In an ultrasound treatment head, this piece moves the probe ±20 mm along its beam. It holds the tube in which the probe turns, and the motor that turns it.

Datum: the turning axis, and the mid-height of the guide blocks; x points to the guides.

- Two guide blocks, 27 mm wide and 45 mm long, face the axis at x = 44, centred at y = ±40. Each has four M3 threads on a 20 mm square.
- Ball screw at x = 42. Its nut has a 15 mm barrel and a flange that seats at height 0 from above; M3 screws at y = ±11.
- The probe's tube is 45 mm outside, and may be turned down at its end.
- Motor, 32 mm across, at x = -44, hanging from height 15; M3 threads at y = ±13. It must shift to tension a belt that runs above height 20.
- An M4 cable post at x = -22, y = -25.5.
- A fixed lug lies 41 mm below the datum, from x = 46 outward.
- The ball screw's motor mount is fixed above: 30 mm wide, from x = 27 outward, its underside at height 30.
- A 30 N side push acts 428 mm below.
- 20 a year.

Everything here must stay square to one axis, so I mill it from one block of 6061-T6, 40 mm high. At the lowest stroke its underside clears the fixed lug by 1 mm. The heads of the nut's screws hang 3 mm under it and pass beside the lug, 1.25 mm away.

- A 44 mm bore through the full height takes the tube's turned end, bonded over 5,500 mm². The thinnest wall beside it is 3 mm, toward the ball nut's pocket.
- A flange 8 mm thick and 108 mm wide lies on both guide blocks. The side push gives 30 x 428 = 12.8 N m, which the blocks take as a moment of about 6.4 N m each.
- A nose 44 mm wide passes between the blocks with 4.5 mm on each side. With the flange it holds the ball nut, whose seat is at mid-height in a 36 mm wide pocket. At the highest stroke the fixed motor mount dips 10 mm into this pocket, with 3 mm on each side and 2 mm toward the bore.
- The motor hangs under a 5 mm shelf. One of its screw holes is 3.4 mm and the other 4.8 mm, so it swings about the first to tighten the belt.
- A small ear carries the M4 thread for the cable post.

The part in CadQuery (millimetres):

```python
"""Z slide. The brief's height 0 lies at z = 62 here; x and y are the same."""

import cadquery as cq

PLATE_T = 8
GUIDE_HIGH = 13
Z_GUIDE, Y_EDGE = 40, 57
SLIDE_Z, SLIDE_HIGH = 62, 40
SLIDE_TOP, SLIDE_LOW = SLIDE_Z + SLIDE_HIGH / 2, SLIDE_Z - SLIDE_HIGH / 2
BLOCK_SCREWS = [(x, y) for x in (-10, 10) for y in (-10, 10)]
SERVO_HIGH = 15
NUT_SCREWS = [(-11, 0), (11, 0)]
TURN_MOTOR_AT = (-44, 0)
TURN_MOTOR_SCREWS = [(0, -13), (0, 13)]
TURN_MOTOR_D = 32
QUILL_D = 45
CLIP_POST_THREAD = 8
SLIDE_POST_AT = (-22, -25.5)
PITCH_OF = {2.5: 0.45, 3: 0.5, 4: 0.7, 5: 0.8, 6: 1, 8: 1.25}
CLEAR = {2.5: 2.9, 3: 3.4, 4: 4.5, 5: 5.5, 6: 6.6, 8: 9}
QUILL_SEAT = QUILL_D - 1


def around(centres, spots):
    return [(a + x, b + y) for a, b in centres for x, y in spots]


def outline(*points):
    """A sketch through points (x, y); a third size rounds that corner."""
    corners = [p[:2] for p in points]
    sketch = cq.Sketch().polygon(corners + corners[:1])
    for x, y, size in (p for p in points if len(p) == 3):
        sketch = sketch.reset().vertices(cq.selectors.NearestToPointSelector((x, y, 0))).fillet(size)
    return sketch.reset()


def block(x0, x1, y0, y1, z0, z1):
    return cq.Workplane("XY", origin=(x0, y0, z0)).box(x1 - x0, y1 - y0, z1 - z0, centered=False)


def rod(d, z0, z1, spots):
    return cq.Workplane("XY", origin=(0, 0, z0)).pushPoints(spots).circle(d / 2).extrude(z1 - z0)


def make_z_slide():
    back, mx, (px, py) = Y_EDGE - GUIDE_HIGH, TURN_MOTOR_AT[0], SLIDE_POST_AT
    half = [(mx - 17, 19, 10), (-21, 19, 6), (-14, 26, 14), (14, 26, 20), (back - PLATE_T, 22, 4.2),
            (back - PLATE_T, 54), (back, 54), (back, 22, 4.2), (Y_EDGE - 4, 22, 2)]
    near = [(x, -y, *radius) for x, y, *radius in half]
    ear = [(px - 8, near[0][1], 6), (px - 8, py - 7, 6), (px + 8, py - 7, 6), (px + 14, near[2][1], 6)]
    part = (
        cq.Workplane("XY", origin=(0, 0, SLIDE_LOW))
        .placeSketch(outline(near[0], *ear, *near[3:], *half[::-1]))
        .extrude(SLIDE_HIGH)
    )

    # Blind thread down from the top; the core hole goes three pitches deeper.
    thread_end = SLIDE_TOP - CLIP_POST_THREAD - 1
    part = part.cut(rod(4, thread_end, SLIDE_TOP + 1, [SLIDE_POST_AT]))
    part = part.cut(rod(round(4 - PITCH_OF[4], 1), thread_end - 3 * PITCH_OF[4], thread_end, [SLIDE_POST_AT]))

    pocket = (
        cq.Workplane("XY", origin=(55, 0, SLIDE_Z))
        .rect(60, 36)
        .extrude(SLIDE_HIGH / 2)
        .edges("|Z")
        .fillet(6)
    )
    part = part.cut(pocket)
    part = part.cut(block(back, 100, -50, 50, SLIDE_Z, SLIDE_TOP))
    part = part.cut(block(-100, mx + TURN_MOTOR_D / 2 + 1.5, -50, 50, SLIDE_LOW, SLIDE_TOP - 5))
    part = part.cut(rod(QUILL_SEAT, SLIDE_LOW, SLIDE_TOP, [(0, 0)]))

    nut_x = Y_EDGE - SERVO_HIGH
    part = part.cut(rod(15, SLIDE_LOW, SLIDE_Z, [(nut_x, 0)]))
    part = part.cut(rod(CLEAR[3], SLIDE_LOW, SLIDE_Z, [(nut_x - y, -x) for x, y in NUT_SCREWS]))

    part = part.cut(rod(13, SLIDE_TOP - 5, SLIDE_TOP, [TURN_MOTOR_AT]))
    for d, spot in zip((CLEAR[3], 4.8), around([TURN_MOTOR_AT], TURN_MOTOR_SCREWS)):      # the motor swings in the wide hole to tighten the belt
        part = part.cut(rod(d, SLIDE_TOP - 5, SLIDE_TOP, [spot]))

    guide_screws = (
        cq.Workplane("YZ", origin=(back - PLATE_T, 0, SLIDE_Z))
        .pushPoints(around([(-Z_GUIDE, 0), (Z_GUIDE, 0)], BLOCK_SCREWS))
        .circle(CLEAR[3] / 2)
        .extrude(PLATE_T)
    )
    return part.cut(guide_screws)


result = make_z_slide()
```
